Design the holder that clamps an upright support rod to the back of a bench heater. The rod carries a temperature probe.

Positions are from a point on the rear panel's outer face, midway between its two fixing holes.

- Rod: 12 to 12.7 mm in diameter, put in from above and free to pass out below.
- Panel: 1.52 mm steel, with 4.5 mm holes 12 mm to the left and right, reached from inside the case.
- From 18 mm upward, a folded edge of the case stands 1.52 mm out from the panel. The rod must pass it, and the holder must stay below it.
- Other fittings leave 45 mm free to each side.
- Clamping is by a bought M5 x 16 thumb screw that points rearward. Its knob is 20 mm across, with 3 mm of plain shank beneath. Gloved fingers tighten it to 0.3 to 0.6 N m.
- The case is warm, below 65 °C, and is wiped with 70% ethanol.
- Quantity: 1,500 a year.

The rod has to stand close to the panel yet miss the folded edge above. A 13 mm bore centred 9 mm from the panel leaves a 2.5 mm wall behind the rod, so the rod clears the 1.52 mm fold by about 1 mm.

I machine the holder from 6061-T6 bar and anodise it. Aluminium takes the threads directly and does not creep under a lasting clamp load, as a warm plastic could.

The body is 36 mm wide, 24 mm high and 19 mm deep. The thumb screw meets the rod at mid-height. At 0.3 N m it presses with about 0.3 / (0.2 x 0.005) = 300 N. The rod bears on the far wall, which is unbroken, since the M5 hole runs only from the neck into the bore.

A 14 mm round neck adds 4 mm of depth at the M5 hole. This gives 7.5 mm of thread outside the bore, 1.5 diameters, while the body steps back to let fingertips behind the 20 mm knob.

Two blind M4 threads, 10 mm deep, face the panel holes. They leave 3.5 mm of metal beside the bore.

The model, in build123d:

```python
"""Rod holder. Takes a 12 to 12.7 mm support rod; two M4 threads toward the panel, M5 for the thumb screw."""

from math import radians, tan
from build123d import *

MOUTH = 0.5
POINT = 140
HOLDER_W = 36
HOLDER_D = 23
HOLDER_H = 24
ROD_Y = 9
ROD_BORE = 13
HOLDER_SCREW_X, HOLDER_THREAD, HOLDER_DRILL = 12, 10, 12
NECK_D, NECK_H = 14, 4  # the holder steps back round its thread, so that fingertips pass
LOW = (Align.CENTER, Align.CENTER, Align.MIN)
HIGH = (Align.CENTER, Align.CENTER, Align.MAX)
CUT = Mode.SUBTRACT


def drilled(steps, point=POINT, mouth=MOUTH):
    """A hole from one drill after another, with its chamfer, downward from z = 0."""
    radii = [d / 2 for d, _ in steps]
    wall = [p for (d, depth), r in zip(steps, [*radii[1:], 0]) for p in ((d / 2, -depth), (r, -depth - (d / 2 - r) / tan(radians(point / 2))))]
    return turned((0, 0), (radii[0] + mouth, 0), (radii[0], -mouth), *wall)


def turned(*profile):
    """A round piece from its (radius, z) outline."""
    with BuildPart(mode=Mode.PRIVATE) as part:
        with BuildSketch(Plane.XZ):
            Polygon(*profile, align=None)
        revolve(axis=Axis.Z)
    return part.part


tap_drill = drilled([(3.3, HOLDER_DRILL)], 118, 0.1)
with BuildPart() as part:
    Box(HOLDER_W, HOLDER_D - NECK_H, HOLDER_H, align=(Align.CENTER, Align.MIN, Align.CENTER))
    Cylinder(NECK_D / 2, HOLDER_D, rotation=(-90, 0, 0), align=LOW)
    with Locations((0, ROD_Y)):
        Cylinder(ROD_BORE / 2, HOLDER_H, mode=CUT)
        Cylinder(5 / 2, HOLDER_D, rotation=(-90, 0, 0), align=LOW, mode=CUT)
    with Locations([Location((x, 0, 0), (90, 0, 0)) for x in (-HOLDER_SCREW_X, HOLDER_SCREW_X)]):
        Cylinder(4 / 2, HOLDER_THREAD, align=HIGH, mode=CUT)
        add(tap_drill, mode=CUT)

result = part.part
```
